A toothed pulley drives or returns the belt of a fast linear axis, and one design has to serve at both ends, 360 a year. Measured from the middle of the belt, which is 25 mm wide with round 5 mm pitch teeth, two 6004 bearings (20 mm bore, 12 mm wide) stand with their inner faces at 14.5 mm on each side, behind loose guide rings 1.5 mm thick. On one side a coupling's expanding mandrel, 16 mm in diameter and 25 mm long, enters from an end face at 47.5 mm; the belt must advance 90 mm a turn, pulls with up to 2,300 N, and transmits 10 N m at peak and up to 3,333 rpm.

Ninety millimetres a turn at 5 mm pitch fixes 18 teeth, and with them a tip diameter of only 27.5 mm. Into that must go a 16 mm bore for the mandrel and 20 mm bearing seats, which leaves a wall of 2 mm. I choose stainless steel 303: under the mandrel's pressure it stretches about a third as much as aluminium would. At 10 N m the 19.6 mm neck sees only 12 MPa in torsion.

Bore, tips and both seats are turned in one chucking, so they run true to each other. The pulley then lies on its seats and is indexed for 18 round grooves, 2.1 mm deep, which a ball mill cuts.

The toothed part is 26 mm wide, 1 mm more than the belt, and its ends locate the guide rings. Beyond the seat the neck is 0.4 mm thinner, so a bearing slides over it and is pressed only at its place. On the return end the neck stays unused.

CAD program (FreeCAD, mm):

```python
"""Pulley. Its tips are turned with its bearing seats, and its grooves are cut on those seats"""

import math

import FreeCAD as App
import Part
from FreeCAD import Vector

LEAD_IN = 0.5
BELT_WIDTH = 25
TEETH = 18
PULLEY_TIP, TOOTH_WIDTH = 27.5, BELT_WIDTH + 1
GROOVE, GROOVE_DEPTH, TOOTH_ROUND = 3.2, 2.1, 0.5  # the round 5M groove of ISO 13050
BEARING_WIDTH = 12
FLANGE_WIDTH = 1.5
SEAT_FROM = TOOTH_WIDTH / 2 + FLANGE_WIDTH
SEAT_TO = SEAT_FROM + BEARING_WIDTH
PULLEY_SEAT, PULLEY_NECK, PULLEY_TAIL, PULLEY_BORE = 20.01, 19.6, 47.5, 16  # the seats are k5
BELT_IN = PULLEY_TIP / 2


def half_section(points):
    """The section of a round piece about z, from (radius, z) corners."""
    corners = [Vector(r, 0, z) for r, z in points]
    return Part.Face(Part.makePolygon(corners + corners[:1]))


def pulley_outline():
    """(radius, z) from the tail to the other end."""
    neck, seat = PULLEY_NECK / 2, PULLEY_SEAT / 2
    return [(neck - LEAD_IN, -PULLEY_TAIL), (neck, LEAD_IN - PULLEY_TAIL), (neck, -SEAT_TO - 1), (seat, -SEAT_TO), (seat, -TOOTH_WIDTH / 2), (BELT_IN, -TOOTH_WIDTH / 2),
            (BELT_IN, TOOTH_WIDTH / 2), (seat, TOOTH_WIDTH / 2), (seat, SEAT_TO - LEAD_IN), (seat - LEAD_IN, SEAT_TO)]


def pulley_section():
    """Round grooves between rounded tips."""
    groove = GROOVE / 2
    groove_at = BELT_IN - GROOVE_DEPTH + groove
    round_at = BELT_IN - TOOTH_ROUND
    # the tip round touches the tip circle from inside and the groove from outside
    angle = math.acos((groove_at**2 + round_at**2 - (groove + TOOTH_ROUND)**2) / (2 * groove_at * round_at))
    outward = Vector(math.cos(angle), math.sin(angle), 0)
    centre = outward * round_at
    to_groove = (Vector(groove_at, 0, 0) - centre).normalize()
    tip_end = outward * BELT_IN
    round_mid = centre + (outward + to_groove).normalize() * TOOTH_ROUND
    groove_end = centre + to_groove * TOOTH_ROUND

    def below(p):
        return Vector(p.x, -p.y, 0)

    pitch = 2 * math.pi / TEETH
    tip_mid = Vector(BELT_IN * math.cos(pitch / 2), BELT_IN * math.sin(pitch / 2), 0)
    next_tip = Vector(BELT_IN * math.cos(pitch - angle), BELT_IN * math.sin(pitch - angle), 0)
    tooth = [
        Part.Arc(below(tip_end), below(round_mid), below(groove_end)).toShape(),
        Part.Arc(below(groove_end), Vector(groove_at - groove, 0, 0), groove_end).toShape(),
        Part.Arc(groove_end, round_mid, tip_end).toShape(),
        Part.Arc(tip_end, tip_mid, next_tip).toShape(),
    ]
    edges = [e.rotated(Vector(0, 0, 0), Vector(0, 0, 1), i * 360 / TEETH) for i in range(TEETH) for e in tooth]
    return Part.Face(Part.Wire(edges))


bore = PULLEY_BORE / 2
section = pulley_section()
section.translate(Vector(0, 0, -PULLEY_TAIL))
toothed = section.extrude(Vector(0, 0, 2 * PULLEY_TAIL))
outline = [(r + 1 if r == BELT_IN else r, z) for r, z in pulley_outline()]
turned = half_section(outline + [(bore + LEAD_IN, SEAT_TO), (bore, SEAT_TO - LEAD_IN), (bore, LEAD_IN - PULLEY_TAIL), (bore + LEAD_IN, -PULLEY_TAIL)]).revolve(
    Vector(0, 0, 0), Vector(0, 0, 1), 360)
pulley = toothed.common(turned)

result = pulley
Part.show(result)
```
